Two carbon tubes serve as rails under a camera aircraft. A flat bar, 1.5 mm thick, ties them together at each end, and each tube end needs something for the bar's screw to hold in.

- Tube: 12 mm outside, 10 mm bore, cut square.
- Screw: M3 x 10, on the tube's axis, through the bar.
- The bar must lie flat on the tube's end.
- Tightening pulls the screw with about 800 N. It is undone now and then for service.
- The tube must not be drilled or spread.
- Vibration, dry outdoor use.
- Yearly need: 240.

A thread cut in the tube is impossible, and an expanding insert would split it, so I glue in a threaded plug. Aluminium takes an M3 thread that survives repeated service, and epoxy bonds to it well.

The plug is turned from bar to 9.9 mm, which leaves 0.05 mm all round for the glue. It is 12 mm long, of which the chamfers leave 11.4 mm for the bond. That gives a bond area of π x 9.9 x 11.4 = 355 mm², so 800 N loads the glue with 2.3 MPa. The M3 thread runs right through, so the 8.5 mm of screw inside the tube can't bottom, and the tap has a free way out.

Both ends have a 0.3 mm chamfer. It starts the plug in the bore, and the plug can sit flush without holding the bar off the tube's end.

CAD program (build123d, mm):

```python
"""Rail plug."""

from build123d import *

M3 = 3
EDGE = 0.3  # lead-in chamfer
TUBE_PLAY = 0.1  # of the plug in the tube's bore, on the diameter
TUBE_WALL = 1
RAIL_D = 12
RAIL_PLUG_L = 12
LOW = (Align.CENTER, Align.CENTER, Align.MIN)
outside = RAIL_D - 2 * TUBE_WALL - TUBE_PLAY
inside = M3
length = RAIL_PLUG_L
edge = EDGE

with BuildPart() as sleeve:
    Cylinder(outside / 2, length, align=LOW)
    if edge:
        chamfer(sleeve.edges().filter_by(GeomType.CIRCLE), edge)
    if inside:
        Cylinder(inside / 2, length, align=LOW, mode=Mode.SUBTRACT)

result = sleeve.part
```
